A 72 kg battery, 550 mm wide, 500 mm long and 176 mm high, needs a seat inside a steel hull 632 mm wide. Taking the battery's middle as the datum, the seat rests on two 40 mm square steel tubes that run across the hull, centred 128 mm ahead and 222 mm behind. Two rubber strips, 40 mm wide and 480 mm long, lie under the battery at 170 mm either side. Two straps over the top come down on the same lines and take an M6 screw 274 mm ahead of and behind the datum. The seat bears 710 N of weight and jolts in every direction, and must stop the battery sliding sideways. The battery drops in from above. We build 200 a year.

The tray is a shallow channel of 3 mm S235, laser cut and folded, then welded to the two tubes. Its sides stand 30 mm high and 554 mm apart inside, which leaves 2 mm beside the battery: enough to lower it in, too little for it to gather speed.

The floor is 576 mm long, 38 mm past the battery at each end, so the straps can land on it. Four 8.7 mm holes take pressed-in M6 nuts. They sit clear of both tubes, so the nuts have room underneath.

A 240 x 440 mm window takes out the middle and saves 0.24 x 0.44 x 0.003 x 7,850 = 2.5 kg. It ends 30 mm short of the rubber strips, so both bear on metal over their whole length.

The part in FreeCAD (millimetres):

```python
"""Battery tray."""

import FreeCAD as App
import Part
from FreeCAD import Vector

CLINCH_HOLE = {5: 6.4, 6: 8.7}
SKIN_R = 4
BATTERY = (550, 500, 176)
TRAY_T = 3
TRAY_END = 38
HOLD_DOWN_X = 170
HOLD_DOWN_SCREW = 274


def trough(half_x, half_y, bottom, top, r):
    """Block centred on the Z axis, its two long bottom edges rounded to r."""
    block = Part.makeBox(2 * half_x, 2 * half_y, top - bottom, Vector(-half_x, -half_y, bottom))
    edges = [e for e in block.Edges if abs(e.CenterOfMass.y) < 0.01 and abs(e.CenterOfMass.z - bottom) < 0.01]
    return block.makeFillet(r, edges)


def make_battery_tray():
    half = BATTERY[0] / 2 + TRAY_T + 2
    length = BATTERY[1] / 2 + TRAY_END
    tray = trough(half, length, 0, 30, SKIN_R + TRAY_T)
    tray = tray.cut(trough(half - TRAY_T, length + 1, TRAY_T, 31, SKIN_R))

    window = Part.makeBox(240, 440, TRAY_T + 2, Vector(-120, -220, -1))
    corners = [e for e in window.Edges if e.BoundBox.ZLength > 1]
    cutters = [window.makeFillet(20, corners)]
    for x in (-HOLD_DOWN_X, HOLD_DOWN_X):
        for y in (-HOLD_DOWN_SCREW, HOLD_DOWN_SCREW):
            cutters.append(Part.makeCylinder(CLINCH_HOLE[6] / 2, TRAY_T + 2, Vector(x, y, -1)))
    return tray.cut(cutters).removeSplitter()


result = make_battery_tray()
Part.show(result)
```
